Once a turn, the slot of a cup on a motor shaft passes through an optical sensor. This part holds the sensor's circuit board. Datum: the plane of two level seats above the shaft, on its centre line, at the board's rear face; x across, y toward the motor, z up; millimetres.

- Seats at z 0: M3 threads at y −24.5 (bearing bracket) and y 2.5 (motor adapter).
- Board: upright, rear face at y 0, two M3 screws from the front at x 12, z −3 and −11.5.
- Behind the board, its solder joints and the sensor fill the space below z −16 and beyond x 16.
- The cup's rim is 1 thick in a 5 mm sensor slot, and always stands 5 mm deep in it, from the motor's side.
- Board, sensor and plug weigh a few grams; a light clip for their wires shares the screw at y 2.5.
- The board must come off without disturbing the seats.

600 a year, indoors.

A board of a few grams needs position, not strength, so one piece of 1.52 mm mild steel sheet does the job: laser cut, bent once, drilled, tapped and nickel-plated against rust.

A flat strap, 14 mm wide over most of its length, lies across both seats, and its two screws 27 mm apart keep it from turning. An arm at its side carries a tab bent down at x 8.5 to 15.5, whose front face is the board's plane. The tab ends at z −15, 1 mm above the solder joints.

Between strap and tab a slit runs 1 mm past the bend, so the bend does not tear or pull the strap. The inside radius is 0.8 mm. The upper thread's 2.5 mm tap hole begins only 0.95 mm below the bend, where a hole cut beforehand would be pulled out of round, so both holes in the tab are drilled after bending.

The board's screws go into threads cut in the tab itself. Three turns of M3 fit in the sheet, enough for this weight, and once the strap is unscrewed, slid 5.5 mm to the front to free the sensor from the cup, and lifted off, the board comes off from the front without loose nuts.

The model, in CadQuery:

```python
"""Index bracket. Origin: on its underside, above the shaft's axis, in the plane of the tab that carries the index board."""

import math

import cadquery as cq

CLEAR = {2: 2.4, 3: 3.4, 4: 4.5}
SHEET, BEND_R = 1.52, 0.8
CROWN = 21
CUP_D = 30
INDEX_SCREWS = ((-3, 9.5), (-3, 18))
INDEX_X, INDEX_Y = CUP_D / 2, 77.5
STRAP_W, STRAP_FRONT, STRAP_REAR, TONGUE_X, TONGUE_END = 14, -30, 12, 10.5, -18.5
TAB_X, TAB_DROP, ARM_REAR, STRAP_R = (8.5, 15.5), 15, 7.5, 1.5
STRAP_SCREW_Y = (53, 80)


def strap_outline():
    """Corners of the index bracket's flat part, from the tab's inner edge round to its outer edge."""
    root, relief = SHEET + BEND_R, SHEET + BEND_R + 1
    return [(TAB_X[0], root), (TAB_X[0], relief), (STRAP_W / 2, relief), (STRAP_W / 2, TONGUE_END), (TONGUE_X, TONGUE_END), (TONGUE_X, STRAP_FRONT),
            (-STRAP_W / 2, STRAP_FRONT), (-STRAP_W / 2, STRAP_REAR), (STRAP_W / 2, STRAP_REAR), (STRAP_W / 2, ARM_REAR), (TAB_X[1], ARM_REAR), (TAB_X[1], root)]


root = SHEET + BEND_R
diagonal = math.sqrt(0.5)

strap = (
    cq.Workplane("XY")
    .polyline(strap_outline())
    .close()
    .extrude(SHEET)
    .edges("|Z")
    .filter(lambda e: not 0 < e.Center().y < ARM_REAR - 1)
    .fillet(STRAP_R)
    .pushPoints([(0, y - INDEX_Y) for y in STRAP_SCREW_Y])
    .circle(CLEAR[3] / 2)
    .cutThruAll()
)

# The tab and its bend, both arcs about (root, -BEND_R)
tab = (
    cq.Workplane("YZ", origin=(TAB_X[0], 0, 0))
    .moveTo(0, -BEND_R)
    .lineTo(0, -TAB_DROP)
    .lineTo(SHEET, -TAB_DROP)
    .lineTo(SHEET, -BEND_R)
    .threePointArc((root - BEND_R * diagonal, -BEND_R + BEND_R * diagonal), (root, 0))
    .lineTo(root, SHEET)
    .threePointArc((root - root * diagonal, -BEND_R + root * diagonal), (0, -BEND_R))
    .close()
    .extrude(TAB_X[1] - TAB_X[0])
)

bracket = (
    strap.union(tab)
    .copyWorkplane(cq.Workplane("XZ"))
    .pushPoints([(INDEX_X + x, z - CROWN) for x, z in INDEX_SCREWS])
    .hole(3, SHEET)
)

result = bracket
```
